A powered hip joint has a circuit board and a brake behind its outer end. This lid closes that end and is the part a fitter removes first. From the hip axis, x rear, y up, z outward, mm:
- The cover's open end is at z 101, with a 2.5 wall. Outline: radius 51, joined to a box from x −50.5 to 95 and up to y 90, whose underside is at y 25 behind x 30.
- The parts inside reach z 105.5.
- Cover lugs at (±40, 0) have their tops at z 87, over M4 threads in a steel face at z 84. The same screws should hold lid and cover.
- M4 inserts at (−41, 80.5) and (85.5, 80.5), tops at z 106.5, in Ø9 posts.
- A Ø12 brake button at (0, −22) ends at z 107. A thumb must reach it, but a passing arm must not press it.
- A handrail passes at z 141; keep 25 free for fingers.
- 60 a year.

The outer face lies at z 109. That is 2 mm above the brake button, so nothing flat can press it, and 32 mm from the handrail. A 25 mm hole over the button admits a thumb.

The lid is a shallow tray in printed PA12, painted, with a 2.5 mm top whose underside at z 106.5 clears the parts inside by 1 mm and rests on the two insert posts. Printing also forms the long screw tubes in one piece with it, and 60 a year would not pay for a mould.

A lip 2.5 mm deep drops inside the cover's wall with 0.3 mm play and centres the lid; the rim stops 0.5 mm above the cover's edge.

Two 12 mm tubes reach down to the lugs at z 87. The screw heads sit inside them at z 92, so M4 × 12 screws pass tube and lug and clamp both to the steel face. The upper corners take two short M4 screws.

The part in build123d (millimetres):

```python
"""Left hip lid. Goes on last: with it off, the board's plugs are in reach at the cover's open end."""

import math
from build123d import *

BRAKE = 84
COVER_BOSSES = [(-40, 0), (40, 0)]
WALL = 2.5
BARREL_R = 51
BOX_TOP = 90
SEAM = 0.5
HIP_OUT = 109
HIP_BACK = 95
HIP_UNDER = 25
HIP_LID_SCREWS = [(x, BOX_TOP - 9.5) for x in (10 - BARREL_R, HIP_BACK - 9.5)]
LID = 8
LUG_T = 3
FINGER = 25
Z = Vector(0, 0, 1)
UP = (Align.CENTER, Align.CENTER, Align.MIN)
CUT = Mode.SUBTRACT
CLEAR = {3: 3.4, 4: 4.5, 5: 5.5, 6: 6.6, 8: 9}


def level(points, z):
    return [(x, y, z) for x, y in points]


def rod(spots, along, d, length, mode=Mode.ADD):
    with Locations(*[Plane(p, z_dir=along) for p in spots]):
        Cylinder(d / 2, length, align=UP, mode=mode)


def prism(sketch, start, end, plane=Plane.XY, mode=Mode.ADD):
    extrude(plane.offset(start) * sketch, amount=end - start, dir=plane.z_dir, mode=mode)


def shape(points, radius=0):
    """A polygon with rounded corners; a corner may carry its own radius as a third number."""
    with BuildSketch() as s:
        with BuildLine():
            Polyline([p[:2] for p in points], close=True)
        make_face()
        for p in points:
            if r := (p[2] if len(p) > 2 else radius):
                fillet(s.vertices().sort_by_distance((*p[:2], 0))[0], r)
    return s.sketch


RELEASE_AT = (0, -22)


def outline_of(inset, radius, corners=None, corner_r=6):
    """A cover's side view: a circle round the axis, with a box on it."""
    with BuildSketch() as s:
        Circle(radius - inset)
        if corners:
            add(shape([(x - math.copysign(inset, x), y - inset if y > 50 else y + inset * (y > 0)) + ((corner_r - inset,) if y > 0 else ()) for x, y in corners]))
    return s.sketch


HIP_BOX = [(-BARREL_R + 0.5, 0), (30, 0), (30, HIP_UNDER), (HIP_BACK, HIP_UNDER), (HIP_BACK, BOX_TOP), (-BARREL_R + 0.5, BOX_TOP)]


def handed(s):
    if s < 0:
        mirror(about=Plane.YZ, mode=Mode.REPLACE)


corners = HIP_BOX
end = HIP_OUT
s = 1
corner_screws = HIP_LID_SCREWS

rim = end - LID + SEAM
with BuildPart() as p:
    prism(outline_of(0, BARREL_R, corners), rim, end)
    fillet(p.faces().sort_by(Axis.Z)[-1].edges(), 2)
    prism(outline_of(WALL + 0.3, BARREL_R, corners), rim - WALL, rim)
    prism(outline_of(WALL + 2, BARREL_R, corners), rim - WALL, end - WALL, mode=CUT)
    rod(level(COVER_BOSSES, BRAKE + LUG_T), Z, 12, end - BRAKE - LUG_T - 1)
    rod(level(COVER_BOSSES, BRAKE), Z, CLEAR[4], 8, CUT)
    rod(level(COVER_BOSSES, BRAKE + 8), Z, 8, end, CUT)
    rod([(*RELEASE_AT, BRAKE)], Z, FINGER, end, CUT)  # a thumb's way to the brake's release
    if corner_screws:
        rod(level(corner_screws, end), -Z, CLEAR[4], WALL, CUT)
    handed(s)

result = p.part
```
